Two of these sit on each track drum and drive a pair of chains joined by cross slats, so the teeth of both must line up. The chain is ISO 606 05B-1: pitch 8, roller 5, 3 mm between the inner plates. To clear the hull it must run on a pitch diameter of 117.2 mm.

The drum has a spigot of 73.95 mm, 2.5 mm long, in front of a flange 92 mm across. On an 83 circle the flange has six M4 threads, the first at 30 degrees, and a 3 mm dowel at 180 degrees. Fitters should be able to put the part on either way up.

If one chain takes everything, it sees 30 N m. It runs open, in dust and water. The robot is too heavy already, so watch the grams. 80 a year.

With 8 mm pitch, 46 teeth give 8 / sin(180/46) = 117.2 mm. The worst torque is then 30 / 0.0586 = 512 N of chain pull.

Steel would weigh nearly three times as much, so the sprocket is 7075, hard anodised against grit. It is cut by laser from plate; the teeth and the bore are then milled and the dowel hole is reamed, with allowance for the coat, as a laser holds only about 0.1 mm and the bore has 0.05 mm of play on the spigot. At 2.5 mm it has 0.5 mm of room between the chain's plates. Both faces taper at 30 degrees to 1.1 mm at the tooth tips, which leads a chain in when a turn pushes it sideways.

The 74 mm bore centres it on the spigot, and six 4.5 mm holes take the screws. The dowel hole lies in line with a tooth gap. Turned over about that line, the teeth fall in the same places, so the part fits either way up with its teeth in step. Twelve holes of 11 mm take off 8 g.

CAD program (build123d, mm):

```python
"""Drum sprocket."""

import math
from build123d import *

PITCH = 8
ROOT_TEETH = 46
SPROCKET_T, SEAT_R, TOOTH_H = 2.5, 2.6, 1.7
TOOTH_RELIEF, RELIEF_ANGLE = 0.7, 30  # both faces taper to the teeth's tips, which leads them into the chain


def pitch_radius(teeth):
    return PITCH / 2 / math.sin(math.pi / teeth)


CLEAR = {2.5: 2.9, 3: 3.4, 4: 4.5, 5: 5.5, 6: 6.6}
SMALL_DOWEL_D = 3
DRUM_FLANGE = 92
DRUM_SPIGOT = 74
DRUM_PCD = 83
SPOKE_T, SHROUD = 4, 4.5  # only for a stepped sprocket; this one is flat and has no spokes
SPOKE_BACK = SPROCKET_T / 2 - SPOKE_T


def polar(r, angle):
    return r * math.cos(math.radians(angle)), r * math.sin(math.radians(angle))


def circle_of(d, count, first=0):
    return [polar(d / 2, first + 360 * k / count) for k in range(count)]


def flank(teeth):
    """Foot and tip of the flank beside the roller's seat on +x: ISO 606 teeth for 05B chain."""
    r, seat = pitch_radius(teeth), 68 - 90 / teeth
    foot, way = Vector(r, 0) + Vector(polar(SEAT_R, 180 - seat)), Vector(polar(1, 90 - seat))
    return foot, foot + way * (math.sqrt(foot.dot(way) ** 2 + (r + TOOTH_H) ** 2 - foot.length**2) - foot.dot(way))


def toothed(teeth):
    r, (foot, tip) = pitch_radius(teeth), flank(teeth)
    flip = lambda p: Vector(p.X, -p.Y)
    edges = []
    for k in range(teeth):
        a, b, c, d, e, f = (p.rotate(Axis.Z, 360 * k / teeth) for p in (flip(tip), flip(foot), Vector(r - SEAT_R, 0), foot, tip, flip(tip).rotate(Axis.Z, 360 / teeth)))
        edges += [Edge.make_line(a, b), Edge.make_three_point_arc(b, c, d), Edge.make_line(d, e), Edge.make_line(e, f)]
    return Face(Wire(edges))


DRUM_SCREWS = circle_of(DRUM_PCD, 6, 30)
DRUM_CLOCK = (-DRUM_PCD / 2, 0)  # in line with a tooth gap, so a drum's sprocket fits either way up
teeth = ROOT_TEETH
bore = DRUM_SPIGOT
holes = [(*p, CLEAR[4]) for p in DRUM_SCREWS] + [(*DRUM_CLOCK, SMALL_DOWEL_D)] + [(*p, 11) for p in circle_of(DRUM_FLANGE + 1, 12, 15)]
cut = None
stepped = False

outline, tip = toothed(teeth), pitch_radius(teeth) + TOOTH_H
taper = TOOTH_RELIEF / math.tan(math.radians(RELIEF_ANGLE))
with BuildPart() as plate:
    with BuildSketch() as blank:
        add(outline)
        Circle(bore / 2, mode=Mode.SUBTRACT)
        for x, y, d in holes:
            with Locations((x, y)):
                Circle(d / 2, mode=Mode.SUBTRACT)
        if cut:
            add(cut, mode=Mode.SUBTRACT)
    extrude(amount=SPROCKET_T / 2, both=True)
    with BuildSketch(Plane.XZ):
        Polygon((tip - 2 * taper, SPROCKET_T / 2 + TOOTH_RELIEF), (tip + taper / 2, SPROCKET_T / 2 - 1.5 * TOOTH_RELIEF), (tip + taper / 2, SPROCKET_T), align=None)
        mirror(about=Plane.XZ)
    revolve(axis=Axis.Z, mode=Mode.SUBTRACT)
    if stepped:
        with BuildSketch():
            add(blank.sketch)
            Circle(pitch_radius(teeth) - SHROUD, mode=Mode.INTERSECT)
        extrude(amount=SPOKE_BACK)

result = plate.part
```
